In a robot arm's elbow, a worm wheel has to turn two fork plates, one on each side of a closed gear case, and the plates must come off again for service. From the wheel's mid-plane, going out on both sides: the wheel's hub with a 22 mm hexagon bore to 7 mm, a spacer ring to 8, a 20 x 37 x 9 ball bearing to 17, and a 4 mm aluminium fork plate from 19.15 to 23.15, whose bore may follow the shaft. The bearings go on over the shaft's ends. The joint gives 84 N m rated and 107 at its peak, shared by the two plates, and a washer and end screw must be able to clamp each plate. One a robot makes 100 a year.

The bearings decide the shape: whatever drives the plates must pass through a 20 mm bore. A hexagon or square inside 20 mm would press on few corners, so each end gets seven round lobes, 19.2 mm over their tips.

At the peak, each end carries 53.5 N m. Over seven flanks 3.5 high and 3.8 long, at 7.85 mm radius, that is 73 MPa on the aluminium plate. The core inside the lobes is 12.2 mm thick with an M5 thread in it, and sees about 154 MPa of shear. That calls for 42CrMo4.

The shaft is turned, then hexagon and lobes are milled. The hexagon fills the wheel's 14 mm, and the bearing seats are 20.01 for a light press. The gaps between the lobes end at 19.15, which makes the shoulder for the plate. The ends stop 0.2 mm short of the plate's outer face, so the washer clamps the plate and not the shaft.

CAD program (CadQuery, mm):

```python
"""Elbow shaft."""

import math
import cadquery as cq

ELBOW = dict(hub=8, hexagon=22, lobes=7, end_screw=5, plate=(19.15, 23.15), bearing="6904")
SPACER_T = 1
SPLINE_PLAY = 0.01
BEARINGS = {"6904": (20, 37, 9, 36, "sealed ball")}
SEAT = 0.01
PITCH = {2: 0.4, 2.5: 0.45, 3: 0.5, 4: 0.7, 5: 0.8, 6: 1, 8: 1.25}


def polar(r, angle, centre=(0, 0)):
    return (centre[0] + r * math.cos(math.radians(angle)), centre[1] + r * math.sin(math.radians(angle)))


def collar_of(joint):
    return round(1.12 * joint["hexagon"])


def spline(joint, z0, z1, under=0.0):
    """Round lobes and gaps of one radius, which pass through the shaft's bearings."""
    step = 90 / joint["lobes"]
    pitch = (BEARINGS[joint["bearing"]][0] / 2 - 0.4) / (1 + math.sin(math.radians(step)))
    r = pitch * math.sin(math.radians(step))
    profile = cq.Workplane("XY", origin=(0, 0, z0)).moveTo(*polar(r - under, -90 - step, (pitch, 0)))
    for k in range(2 * joint["lobes"]):
        out, middle = (-1) ** k, 2 * step * k
        centre = polar(pitch, middle)
        profile = profile.threePointArc(
            polar(r - out * under, middle + 90 - 90 * out, centre),
            polar(r - out * under, middle + 90 + step, centre),
        )
    return profile.close().extrude(z1 - z0)


joint = ELBOW

bore = BEARINGS[joint["bearing"]][0]
d, hub, collar = bore + SEAT, joint["hub"] - SPACER_T, collar_of(joint)
shoulder = joint["plate"][0]
blank, start, end = bore - 0.6, joint["plate"][0] - 0.2, joint["plate"][1] - 0.2

# Hexagonal hub with its corners turned down to the collar
hexagon = cq.Workplane("XY").polygon(6, (joint["hexagon"] - 0.04) / math.cos(math.pi / 6)).extrude(hub, both=True)
hexagon = hexagon.intersect(cq.Workplane("XY").circle(collar / 2).extrude(hub, both=True))

# Bearing seats, chamfered down to the blank diameter
half = [(d / 2, start - 0.6), (blank / 2, start), (blank / 2, shoulder), (0, shoulder)]
seats = (
    cq.Workplane("XZ")
    .polyline([(x, -z) for x, z in half[::-1]] + half)
    .close()
    .revolve(360, (0, 0), (0, 1))
)

shaft = seats.union(hexagon).union(spline(joint, -end, end, SPLINE_PLAY))

# Blind threads; the tap drill goes two pitches deeper
size = joint["end_screw"]
depth = 3.1 * size
for side in (">Z", "<Z"):
    shaft = shaft.faces(side).workplane(origin=(0, 0, 0)).hole(size, depth)
    shaft = shaft.faces(side).workplane(origin=(0, 0, 0)).hole(size - PITCH[size], depth + 2 * PITCH[size])

result = shaft
```
